Between a satellite's body and its solar panels is a V-shaped yoke of two square tubes. At each far end a fitting joins the slanting tube to a panel hinge. Datum: the middle of the hinge's bolting face; x away from the hinge, y along the hinge, z square to the panel.

- Hinge: two M6 x 30 screws at y ±20, with 13 mm of thread wanted.
- Tube: 50.8 mm square with a 1.6 mm wall. Its axis passes x 40, y 0, at 35.7° to x, and its end is 70 mm from that point. It is bonded on.
- The hinge axis is 28 mm off the fitting's middle plane. Folded, the panel's own fitting comes to rest on this one at the height of that axis.
- Hinge spring: up to 8 N m.
- One shape for both sides; 8 a year.

The tube's bore is 47.6 mm, so the fitting ends in a 47.4 mm square spigot, 60 mm long, which leaves 0.1 mm a side for adhesive. Behind it the body is 56 mm thick. That does two jobs: the 4.3 mm steps above and below the spigot stop the tube at the right place, and the faces lie 28 mm from the middle plane, exactly where the folded panel must come to rest.

The stem is 64 mm wide and takes the two M6 threads, 13 mm deep. Where stem and arm meet, the inside corner has a 9 mm radius, for the cutter and against cracks.

I mill it from 6061-T6 plate. Apart from the threads, everything lies in two levels, symmetrical about the middle plane, so two settings from opposite sides finish the shape, and turning it over gives the other hand. A third setting, on end, drills and taps the hinge face. Welding tube to plate would be lighter, but would pull the 35.7° angle.

The tube needs a vent, and as drawn it has none. Without one, solid spigots bonded into both ends shut air in it, and in space that air presses on walls and bond with 0.1 MPa. A vent through this fitting would have to run the spigot's whole 60 mm and then turn out to a face; through the tube's wall it is 1.6 mm deep. So I ask the tube's designer for a 2 mm hole through one wall of each tube, 70 mm from one end, drilled before bonding. The spigot reaches 60 mm in, and so stops 10 mm short of the hole's middle.

The part in CadQuery (millimetres):

```python
"""Yoke elbow."""

from math import atan2, cos, degrees, radians, sin, sqrt, tan
import cadquery as cq

DRIVE_Z = -380
LAYER = 56  # from one folded layer to the next
OFFSET = LAYER / 2
LEAF_LENGTH = 35
LEAF_SCREWS = 40
PANEL_LENGTH = 1990
HINGE_GAP = 50
HINGE_U = 1200
LINK, FITTING_WIDTH = 470, 64
YOKE = LINK - DRIVE_Z + OFFSET + HINGE_GAP + PANEL_LENGTH / 2  # between the hinge axes at the yoke's two ends
STEM, ELBOW_STEM, ARM_STUB, ARM_SPIGOT, ARM_TUBE, ARM_WALL = 140, 40, 70, 60, 50.8, 1.6  # the spigot stops 10 short of the vent asked for in the tube
ARM_RUN = YOKE - 2 * LEAF_LENGTH - STEM - ELBOW_STEM
ARM_ANGLE = degrees(atan2(HINGE_U, ARM_RUN))
ARM_PLUG = ARM_TUBE - 2 * ARM_WALL - 0.2
PITCH = {3: 0.5, 4: 0.7, 5: 0.8, 6: 1.0, 8: 1.25, 10: 1.5, 12: 1.75, 16: 2.0, 20: 2.5}
INNER_RADIUS = 9


def drill(body, places, d, depth):
    return body.cut(cq.Workplane("YZ").pushPoints(places).circle(d / 2).extrude(depth))


def tap(body, places, d, depth):
    """A blind thread; the core hole runs on under it."""
    body = drill(body, places, d, depth)
    return drill(body, places, round(d - PITCH[d], 1), depth + 2 * PITCH[d])


LEAF_BOLTS = [(-LEAF_SCREWS / 2, 0), (LEAF_SCREWS / 2, 0)]

stem = ELBOW_STEM
way = radians(ARM_ANGLE)


def on_arm(along, across):
    """A point given along and across the arm, from the bend."""
    return (
        stem + along * cos(way) - across * sin(way),
        along * sin(way) + across * cos(way),
    )


def outline(reach):
    """The stem and an arm of the given reach, with rounded inner corners."""
    end, side, plug = stem + 8, FITTING_WIDTH / 2, ARM_PLUG / 2

    # under the arm the round runs from the stem's end face to the arm's corner
    heel = on_arm(0, -plug)
    heel_y = heel[1] - sqrt(INNER_RADIUS**2 - (end + INNER_RADIUS - heel[0]) ** 2)

    # above it the round is tangent to the stem's side and the arm's side
    crook = (side - plug * cos(way)) / sin(way)
    setback = INNER_RADIUS * tan(way / 2)

    return (
        cq.Workplane("XY")
        .moveTo(0, -side)
        .lineTo(end, -side)
        .lineTo(end, heel_y)
        .tangentArcPoint(heel, relative=False)
        .lineTo(*on_arm(reach, -plug))
        .lineTo(*on_arm(reach, plug))
        .lineTo(*on_arm(crook + setback, plug))
        .tangentArcPoint((on_arm(crook, plug)[0] - setback, side), relative=False)
        .lineTo(0, side)
        .close()
    )


fitting = outline(ARM_STUB + ARM_SPIGOT).extrude(ARM_PLUG / 2, both=True)
fitting = fitting.union(outline(ARM_STUB).extrude(OFFSET, both=True))

# the two threads that take a hinge leaf
fitting = tap(fitting, LEAF_BOLTS, 6, 13)

result = fitting
```
